When tile nippers go back into the pouch, something must hold their two sprung handles nearly shut and come off by hand without tools. The place for it is a shallow hollow in the grips, 149 to 158.5 mm behind the pivot, where the backs of the rounded grips, 14.4 mm thick, lie 25.4 mm from the centre plane at the front and 26.3 mm at the rear, and the spring parts them with about 4 N. Behind the hollow the handles flare to 56 mm overall; squeezed to their stop, the flared ends measure 50.1 mm across and 14.2 mm thick. The yearly need is 30,000, for wet and dusty sites.

A plain closed loop does this with no hinge or catch to clog. I mould it in TPU, which gives a little as it is worked over the grips and cannot rust.

The loop is a slot shape that follows the backs of both grips. Inside it measures 50.8 mm at the front rim and 52.6 mm at the rear, so it fits the slope of the hollow. The squeezed handle ends, at 50.1 mm, pass through with 0.7 mm to spare. Once released, they spread behind the band to 56 mm and it cannot creep off.

Across the grips it is 14.8 mm wide inside, 0.2 mm clear on each side, and opens by 1 degree towards the rear so that it leaves the mould.

The wall is an even 1 mm and the band is 9.5 mm long. The 4 N is shared by two runs, so the stress is only 2 / 9.5 = 0.2 MPa. It is loose when off, and can be lost.

CAD program (FreeCAD, mm):

```python
"""Keeper band."""

import math

import FreeCAD as App
import Part
from FreeCAD import Vector

HOLLOW = [(149, 11.4, 25.4, 7.2), (158.5, 12.3, 26.3, 7.2)]  # where the band lies
BAND_T, BAND_R, BAND_DRAFT = 1, 7.4, 1


def slot_wire(x, outer, radius):
    """A slot across x, reaching outer to each side in y."""
    y = outer - radius
    return Part.Wire([
        Part.LineSegment(Vector(x, -y, -radius), Vector(x, y, -radius)).toShape(),
        Part.Arc(Vector(x, y, -radius), Vector(x, outer, 0), Vector(x, y, radius)).toShape(),
        Part.LineSegment(Vector(x, y, radius), Vector(x, -y, radius)).toShape(),
        Part.Arc(Vector(x, -y, radius), Vector(x, -outer, 0), Vector(x, -y, -radius)).toShape(),
    ])


def band_body(wall):
    """The room round both grips, grown by wall."""
    (x0, _, outer0, _), (x1, _, outer1, _) = HOLLOW
    radius = BAND_R + (x1 - x0) * math.tan(math.radians(BAND_DRAFT))
    return Part.makeLoft([
        slot_wire(x0, outer0 + wall, BAND_R + wall),
        slot_wire(x1, outer1 + wall, radius + wall),
    ], True)


band = band_body(BAND_T).cut(band_body(0))

result = band
Part.show(result)
```
